An arm's encoders keep their count from a lithium pack, which a fitter changes from outside. This part holds the pack to the inside of a small steel cover, and the two come out together.

- Pack: two cells side by side, 52 × 30 × 15 mm, 38 g, lying on the cover. Its leads leave the far face, 20 mm from the middle along its length.
- Cover: 2 mm sheet with two 3.4 mm holes, 32.5 mm to each side of the pack's middle along its length, for 2.9 × 9.5 tapping screws from outside.
- It passes through a window 78 mm long, centred on the pack, which runs 19 mm to one side of the pack's middle line and 22 mm to the other.
- The base stands still. The material must not feed a fire.
- 1,200 a year.

A box open toward the cover holds the pack without straps, and the cover itself closes it. It is moulded in flame-retardant ABS, because it surrounds a lithium pack.

Pocket, lead hole and screw holes all run the same way, and the walls have 1° of draft, so a plain two-part mould makes it without slides. Walls are 2 mm. The pocket has 0.8 mm of play a side at its mouth and about 0.5 mm at the bottom, enough for the pack's sleeve to vary.

A 10 mm hole over the leads lets them out straight. The two screw bosses stand outside the end walls and are joined to them by short webs. They are 9 mm high, and the screws reach 7.5 mm into them. Over the bosses the holder is 71.4 mm long and 35.6 mm wide, so it clears the window on every side.

The part in CadQuery (millimetres):

```python
"""Battery holder."""

import math
import cadquery as cq

BATTERY_L = 52
BATTERY_W = 30
BATTERY_H = 15
BATTERY_LEADS = (20, 0)
HOLDER_WALL, HOLDER_PLAY, HOLDER_SCREWS = 2, 0.8, [(-32.5, 0), (32.5, 0)]
DRAFT = math.tan(math.radians(1))


def drafted_box(x, y, height, r, r_top, edge):
    """A box with round corners, narrowing by one degree, its top edge rounded."""
    inset = height * DRAFT
    bottom = cq.Sketch().rect(2 * x, 2 * y).vertices().fillet(r)
    top = cq.Sketch().rect(2 * (x - inset), 2 * (y - inset)).vertices().fillet(r_top)
    return (
        cq.Workplane("XY")
        .placeSketch(bottom, top.moved(cq.Location(cq.Vector(0, 0, height))))
        .loft(ruled=True)
        .faces(">Z")
        .edges()
        .fillet(edge)
    )


def lug_outline(wp, u, r, r_tail):
    """A round at the screw and a smaller one 5 inwards, joined by tangent lines."""
    tail = u - 5
    c = (r - r_tail) / 5
    s = math.sqrt(1 - c * c)
    return (
        wp.moveTo(u - c * r, -s * r)
        .threePointArc((u + r, 0), (u - c * r, s * r))
        .lineTo(tail - c * r_tail, s * r_tail)
        .threePointArc((tail - r_tail, 0), (tail - c * r_tail, -s * r_tail))
        .close()
    )


def screw_lug(u, height):
    inset = height * DRAFT
    lug = lug_outline(cq.Workplane("XY"), u, 3.2, 1.7).workplane(offset=height)
    return lug_outline(lug, u, 3.2 - inset, 1.7 - inset).loft(ruled=True)


def holder_room():
    """The battery's pocket, and the hole for its leads."""
    x, y, top = BATTERY_L / 2 + HOLDER_PLAY, BATTERY_W / 2 + HOLDER_PLAY, BATTERY_H + HOLDER_PLAY / 2
    leads = cq.Workplane("XY", origin=(*BATTERY_LEADS, top)).circle(5).extrude(HOLDER_WALL, taper=1)
    return drafted_box(x, y, top, 1.5, 1.5, HOLDER_WALL / 2).union(leads)


x, y = (size / 2 + HOLDER_PLAY + HOLDER_WALL for size in (BATTERY_L, BATTERY_W))
height = BATTERY_H + HOLDER_PLAY / 2 + HOLDER_WALL
lug = screw_lug(HOLDER_SCREWS[1][0], 9)
screw_holes = cq.Workplane("XY").pushPoints(HOLDER_SCREWS).circle(1.1).extrude(9, taper=-0.5)

result = (
    drafted_box(x, y, height, 3.5, 3.5 - height * DRAFT, 1.5 * HOLDER_WALL)
    .union(lug)
    .union(lug.rotate((0, 0, 0), (0, 0, 1), 180))
    .cut(screw_holes)
    .cut(holder_room())
)
```
